- Carries one free-running main wheel of a 37 kg drone, on one side of a flat leg.
- Stack from the leg outward: leg 8 mm thick with a reamed 12 mm hole, spacer 2, hub 36, spacer 2. Everything is clamped together.
- The hub holds two 6001 bearings (12 mm bore, 8 wide), one at each end, with a tube between their inner rings.
- The tyre's middle lies 16 mm from the leg's outer face; the wheel is 150 mm across.
- Worst landing: 600 N upward and 500 N inward where the tyre touches the ground.
- A lock nut 14.4 mm high goes on the inboard side.
- Used outdoors, on grass and tarmac. Ten a year.

The inward scrub matters more than the weight, because it acts 75 mm below the axle. Moments about the outboard bearing give (600 × 18 + 500 × 75) / 28 = 1,725 N on the inboard one and 1,125 N on the other. The axle then bends with 1,125 N × 28 mm = 31.5 N·m. At 12 mm diameter that is 186 MPa, well inside 7075-T6. An 8 mm axle would see over 600 MPa and yield.

I turn it from hexagon bar, so the 17 mm head needs no milling. The shank is 11.98 mm, to slide through the bearings and the reamed leg. It is 65 mm long: 48 for the stack and 17 for the nut. The M12 thread takes the last 19 mm and starts inside the leg, so the loaded section at the leg's outer face is full. Anodising protects it outdoors.

CAD program (CadQuery, mm):

```python
"""Main axle."""

import math
import cadquery as cq

WHEEL_BEARINGS = {"Main": (12, 28, 8, 17.1)}  # 6001: bore, outside, width, inner ring
TRACK = 900
HUBS = {"Main": (-14, 22, 36)}  # a hub's ends from the tyre's middle, and its diameter; the main ones take the tyres' scrub as the legs splay
LEG_T = 8
LEG_KNEE = (430, 127)

MAIN_AXLE_D = WHEEL_BEARINGS["Main"][0]
HUB_W = {kind: far - near for kind, (near, far, _) in HUBS.items()}
MAIN_SPACER = TRACK / 2 + HUBS["Main"][0] - LEG_KNEE[0] - LEG_T / 2  # one lies on each side of the hub
AXLE_ENDS, AXLE_PLAY = {12: (17, 4, 19)}, 0.02  # the head across flats, its thickness, and the thread's length; the play in the bearings
AXLES = {"Main axle": (MAIN_AXLE_D, HUB_W["Main"] + 2 * MAIN_SPACER + LEG_T)}  # diameter, grip


def axle_length(name):
    d, grip = AXLES[name]
    return grip + AXLE_ENDS[d][2] - 2


def make_axle(name):
    """A pin with a hexagon head and a threaded end; the shank points to -Z."""
    d, length = AXLES[name][0], axle_length(name)
    (flats, head, _), r = AXLE_ENDS[d], (d - AXLE_PLAY) / 2
    shank = cq.Workplane("XY").circle(r).extrude(-length).faces("<Z").chamfer(0.9)
    return (
        cq.Workplane("XY")
        .polygon(6, flats / math.cos(math.radians(30)))
        .extrude(head)
        .union(shank)
    )


result = make_axle("Main axle")
```
